An enclosed press workstation stands on four posts. This one is at a front corner, where the operator stands. Sizes are from the outer corner at the post's foot.

- Seven 40 x 40 mm rails end against it, held by connectors that hook into 8 mm profile slots.
- Front rails: axis 20 mm behind the front, ending 80 mm in from the side; 20, 713 and 1,780 mm up.
- Side rails: axis 20 mm in from the side, ending 80 mm behind the front; same heights.
- Inner rail: axis 60 mm in from the side, ending 40 mm behind the front; 470 mm up.
- Top level with the highest rails' upper faces, 1,800 mm up.
- A castor plate below has two M8 screws, at 60 mm in and 20 mm back, and at 20 mm in and 60 mm back.
- Load: 2.5 kN down, if a loaded station of 500 kg rocks onto two feet.
- People brush past the outer corner.
- 240 a year.

Rails arrive at three different faces, so the post needs a slot in each. An L-shaped 80 x 80 mm slotted profile does this: one 40 mm cell lines up with the front rail, the other with the side rail, and the inner rail meets the first cell from behind. The outer corner is a hollow R40 curve with a 2.5 mm wall, so nobody brushes against a sharp edge.

Aluminium 6063-T6 is the usual alloy for such extrusions, and the stock section needs no die of its own. The post is sawn to 1,800 mm. Each cell has a 6.8 mm core, which is the tapping size for M8, so the two foot threads are cut straight into the cores, 22 mm deep. The 2.5 kN load gives under 2.5 MPa on well over 1,000 mm² of metal. Connection, not strength, decides the section.

CAD program (FreeCAD, mm):

```python
"""Corner post, as it stands at the front right. z = 0 is its foot, and x = y = 0 the inner corner of the L.
The outer corner that the brief measures from is at x = 40, y = -40; the front faces -y and the side +x."""

import FreeCAD as App
import Part
from FreeCAD import Vector

UP = Vector(0, 0, 1)
CELL = 40
CELL_R = 2
CORE_D = 6.8
SLOT_W = 8.2
SLOT_LIP = 4.5
SLOT_ROOM = 20
SLOT_DEPTH = 12.2
SLOT_FLOOR = 11.2
VOID = 5.6
VOID_AT = 15
POST_WALL = 2.5
HALF = CELL / 2
HEIGHT = 1900
CASTOR_H = 88
CASTOR_PLATE_T = 12
BASE_Z = CASTOR_H + CASTOR_PLATE_T
POST_L = HEIGHT - BASE_Z


def prism(points):
    """A bar of the post's length through (x, y) points."""
    points = [Vector(x, y, 0) for x, y in points]
    return Part.Face(Part.makePolygon(points + points[:1])).extrude(UP * POST_L)


def outline(corners):
    """A face through square (x, y) corners, counter-clockwise; a third number is the radius at that corner."""
    points = [Vector(c[0], c[1], 0) for c in corners]
    ends = []
    for i, corner in enumerate(corners):
        p = points[i]
        r = corner[2] if corner[2:] else 0
        start = p + (points[i - 1] - p).normalize() * r
        end = p + (points[(i + 1) % len(points)] - p).normalize() * r
        ends.append((start, end, r))
    edges = []
    for i, (start, end, r) in enumerate(ends):
        edges.append(Part.LineSegment(ends[i - 1][1], start).toShape())
        if r:
            centre = start + end - points[i]
            middle = centre + (points[i] - centre).normalize() * r
            edges.append(Part.Arc(start, middle, end).toShape())
    return Part.Face(Part.Wire(edges))


def profile(corners, cells):
    """cells: each cell's centre, with the directions of its slots in degrees. Its other sides hold closed voids."""
    floor, lip = HALF - SLOT_DEPTH, HALF - SLOT_LIP
    knee = floor + (SLOT_ROOM - SLOT_FLOOR) / 2
    room = [(floor, -SLOT_FLOOR / 2), (knee, -SLOT_ROOM / 2)]
    slot = room + [(lip, -SLOT_ROOM / 2), (lip, -SLOT_W / 2), (HALF, -SLOT_W / 2)]
    void = room + [(HALF - POST_WALL / 2, -SLOT_ROOM / 2)]
    cuts = []
    for (cx, cy), slots in cells:
        centre = Vector(cx, cy, 0)
        cuts.append(Part.makeCylinder(CORE_D / 2, POST_L, centre))
        for x in (-VOID_AT, VOID_AT):
            for y in (-VOID_AT, VOID_AT):
                cuts.append(Part.makeBox(VOID, VOID, POST_L, centre + Vector(x - VOID / 2, y - VOID / 2, 0)))
        for angle in (0, 90, 180, 270):
            half = slot if angle in slots else void
            bar = prism(half + [(x, -y) for x, y in half[::-1]])
            bar.Placement = App.Placement(centre, App.Rotation(UP, angle))
            cuts.append(bar)
    return outline(corners).extrude(UP * POST_L).cut(cuts)


def corner_post():
    corners = [(-CELL, -CELL, CELL_R), (CELL, -CELL, CELL), (CELL, CELL, CELL_R), (0, CELL, CELL_R), (0, 0), (-CELL, 0, CELL_R)]
    hollow = Part.makeCylinder(CELL - POST_WALL, POST_L).common(
        Part.makeBox(CELL, CELL, POST_L, Vector(POST_WALL / 2, -CELL - POST_WALL / 2, 0)))
    post = profile(corners, [((-HALF, -HALF), (90, 180, 270)), ((HALF, HALF), (0, 90, 180))])
    return post.cut(hollow)


CORNER_POST_TAPS = [Vector(-HALF, -HALF, 0), Vector(HALF, HALF, 0)]
TAP_D = 8
TAP_DEPTH = 22

post = corner_post()
post = post.cut([Part.makeCylinder(TAP_D / 2, TAP_DEPTH, p, UP) for p in CORNER_POST_TAPS])

result = post
Part.show(result)
```
